- Central gear of a single planetary stage. The ring has 84 teeth and stands still; the planet carrier must make exactly one turn for five of this gear.
- Datum: the end of the flat on the motor shaft, z towards the shaft's tip at z = 11.
- Shaft: Ø6.35 with a flat, 5.8 mm across; the flat's end has a 0.5 mm corner radius.
- Three planets, 31 teeth, module 0.5, 20°, on a 13 mm orbit, from z = 0.7 to 8.7.
- Passes through a Ø14 hole up to z = 0.5 and enters a Ø13 recess that ends at z = 11.7.
- Torque 0.55 N·m, 2.4 N·m in a shock (12 N·m at the carrier), both ways; backlash kept small. Greased for life.
- 10,000 a year.

For 5:1 the tooth count is 84 / (5 - 1) = 21. At module 0.5 the tips are Ø11.5, which clears the 13 mm recess, and the roots Ø9.25. With a 6.37 mm bore that leaves a 1.44 mm rim under the teeth.

A shock of 2.4 N·m gives 2,400 / 5.25 = 457 N at the teeth, 152 N a planet if they share it. I turn 42CrMo4 bar, broach the bore with its flat, hob the teeth on that bore and nitride them. Nitriding needs no quench, so the bore keeps its fit.

The gear is 11 mm long, the full length of the flat, to spread the pressure there. Retaining compound fills the 0.02 mm of play. A cone at the bore's rear end clears the radius at the end of the flat. The tooth ends are chamfered, 0.4 mm deep over 0.7 mm, so that the gear finds its way between the planets. Teeth thinned by 0.022 mm keep the mesh free at little backlash.

The model, in FreeCAD:

```python
"""Sun gear."""

import FreeCAD as App
import Part
from FreeCAD import Vector
from math import acos, cos, degrees, pi, radians, sin, tan

MOTOR_SHAFT = 6.35
FLAT_ACROSS = 5.8
MODULE, PRESSURE_ANGLE, THINNING = 0.5, 20, 0.022
SUN_TEETH = 21
SUN_H = 11
TOOTH_LEAD = (0.4, 0.7)
SUN_PLAY = 0.02
SUN_BORE, SUN_FLAT = MOTOR_SHAFT + SUN_PLAY, FLAT_ACROSS - (MOTOR_SHAFT - SUN_PLAY) / 2
EDGE = 0.3


def polar(r, angle):
    return Vector(r * cos(radians(angle)), r * sin(radians(angle)), 0)


def turned(*points):
    """A solid of revolution from (diameter, z) points."""
    # drawn on the -x side, so that the seam falls between two teeth
    corners = [Vector(-d / 2, 0, z) for d, z in points]
    profile = Part.Face(Part.makePolygon(corners + corners[:1]))
    return profile.revolve(Vector(0, 0, 0), Vector(0, 0, 1), 360)


def involute(angle):
    return tan(angle) - angle


def flank(teeth):
    """(radius, degrees from the tooth's middle) up one involute flank, from the root below the base circle."""
    pitch, alpha = MODULE * teeth / 2, radians(PRESSURE_ANGLE)
    base = pitch * cos(alpha)
    root, tip = pitch - 1.25 * MODULE, pitch + MODULE
    half = (pi * MODULE / 2 - THINNING) / (2 * pitch) + involute(alpha)
    radii = [root] + [base + (tip - base) * (i / 4) ** 1.5 for i in range(5)]
    return [(r, degrees(half - involute(acos(min(1, base / r))))) for r in radii]


def arc(r, start, end):
    return Part.Arc(polar(r, start), polar(r, (start + end) / 2), polar(r, end)).toShape()


def spline(points):
    curve = Part.BSplineCurve()
    curve.interpolate(points)
    return curve.toShape()


def gear_outline(teeth):
    side, step = flank(teeth), 360 / teeth
    (root, root_angle), (tip, tip_angle) = side[0], side[-1]
    edges = []
    for middle in [step * i for i in range(teeth)]:
        right = [polar(r, middle - angle) for r, angle in side]
        left = [polar(r, middle + angle) for r, angle in side]
        edges += [
            Part.makeLine(right[0], right[1]),
            spline(right[1:]),
            arc(tip, middle - tip_angle, middle + tip_angle),
            spline(left[1:]),
            Part.makeLine(left[0], left[1]),
            arc(root, middle + root_angle, middle + step - root_angle),
        ]
    return Part.Face(Part.Wire(edges))


def gear_blank(teeth, height):
    """(diameter, z) along the tips, from z = 0; the chamfers lead the teeth into mesh."""
    tips, (depth, length) = MODULE * (teeth + 2), TOOTH_LEAD
    return [(tips - 2 * depth, 0), (tips, length), (tips, height - length), (tips - 2 * depth, height)]


def spur_gear(teeth, height):
    blank = gear_blank(teeth, height)
    gear = gear_outline(teeth).extrude(Vector(0, 0, height))
    for (d0, z0), (d1, z1) in (blank[:2], blank[:1:-1]):
        beyond = (2 * d1 - d0, 2 * z1 - z0)
        gear = gear.cut(turned((d0, z0), beyond, (beyond[0], z0)))
    return gear


sun = spur_gear(SUN_TEETH, SUN_H)
bore = Part.makeCylinder(SUN_BORE / 2, SUN_H)
bore = bore.cut(Part.makeBox(SUN_BORE, SUN_BORE, SUN_H, Vector(SUN_FLAT, -SUN_BORE / 2, 0)))
sun = sun.cut(bore)
sun = sun.cut(Part.makeCone(SUN_BORE / 2 + EDGE, SUN_BORE / 2 - 2 * EDGE, 3 * EDGE))

result = sun.removeSplitter()
Part.show(result)
```
